In a small vacuum pump worn on an artificial leg, this part holds motor, diaphragm and pump head in line while a rod pushes and pulls with 7 N at 4,500 rpm. Take the motor's axis as x, with x = 0 in the rod's middle plane, and z toward the diaphragm: the 15 mm motor ends at x = -7.5 with a 7.5 mm pilot and two M1.6 screws at y = ±5.5, and the rod's 10 mm eye circles the axis by 0.8 mm. The diaphragm's rim, 14.1 mm across and 1 mm thick, lies with its underside at z = 13.2; a 21 × 16 mm valve plate sits on z = 14, held by four M2 screws on 15.8 × 9 mm that reach down to z = 11, and the case's wall is at y = 8, with M2.5 screws at x = ±14.5, z = 11. The air inside is dry, and 1,000 are made each year.

The distance from motor axis to diaphragm sets the pump's dead space, so one piece holds both. Small threads that are undone for repairs want metal, and 6061-T6 is light and mills easily.

The frame is a T: a beam 35 × 16 mm from z = 8.5 to 14, and a wall 1.6 mm thick that hangs from it at the motor's face. The beam clears the motor by 1 mm and the circling rod eye by 2.7.

The diaphragm's seat is 0.8 mm deep for a 1 mm rim, so the valve plate squeezes it by a fifth. Below the seat an 11.6 mm hole lets rod and diaphragm move. The M2 threads are 3.7 mm deep, to take 3 mm of screw. The beam's length gives room for the M2.5 threads outside the pump head.

The part in OpenSCAD (millimetres):

```openscad
// Pump frame.

$fn = 96;

BLOCK_W = 16;
FRAME_L = 35;
FRAME_UNDER = 8.5;
FRAME_TOP = 14;
MOTOR_FACE = -7.5;
MOTOR_WALL = 1.6;
MOTOR_PILOT = 7.6;
MOTOR_SCREWS = 11;
CHAMBER_D = 11.6;
DIAPHRAGM_D = 14.4;
DIAPHRAGM_SEAT = 0.8;
HEAD_SCREWS = [15.8, 9];
MOUNT_X = 14.5;
MOUNT_Z = 11;
CLEARANCE = 1.8;

FRAME = [
    [-FRAME_L / 2, FRAME_TOP],
    [-FRAME_L / 2, FRAME_UNDER],
    [MOTOR_FACE, FRAME_UNDER],
    [MOTOR_FACE, -BLOCK_W / 2],
    [MOTOR_FACE + MOTOR_WALL, -BLOCK_W / 2],
    [MOTOR_FACE + MOTOR_WALL, FRAME_UNDER],
    [FRAME_L / 2, FRAME_UNDER],
    [FRAME_L / 2, FRAME_TOP]
];
MOUNT_DEPTH = 8;
HEAD_THREAD_DEPTH = 3.7;

eps = 0.01;

// A hole of the given depth, down from the origin.
module hole(r, depth) {
    translate([0, 0, -depth])
        cylinder(r = r, h = depth + eps);
}

module chamber() {
    hole(CHAMBER_D / 2, FRAME_TOP - FRAME_UNDER + eps);
    hole(DIAPHRAGM_D / 2, DIAPHRAGM_SEAT);
}

module head_screws() {
    for (x = [-1, 1], y = [-1, 1])
        translate([x * HEAD_SCREWS[0] / 2, y * HEAD_SCREWS[1] / 2, 0]) {
            hole(1, HEAD_THREAD_DEPTH);
            hole(0.8, HEAD_THREAD_DEPTH + 0.7);
        }
}

module motor_holes() {
    translate([MOTOR_FACE - eps, 0, 0])
        rotate([90, 0, 90])
            linear_extrude(MOTOR_WALL + 2 * eps) {
                circle(d = MOTOR_PILOT);
                for (side = [-1, 1])
                    translate([side * MOTOR_SCREWS / 2, 0])
                        circle(d = CLEARANCE);
            }
}

module mount_holes() {
    for (side = [1, -1])
        translate([side * MOUNT_X, BLOCK_W / 2, MOUNT_Z])
            rotate([-90, 0, 0])
                hole(1.25, MOUNT_DEPTH);
}

difference() {
    rotate([90, 0, 0])
        linear_extrude(BLOCK_W, center = true)
            polygon(FRAME);
    translate([0, 0, FRAME_TOP]) {
        chamber();
        head_screws();
    }
    motor_holes();
    mount_holes();
}
```
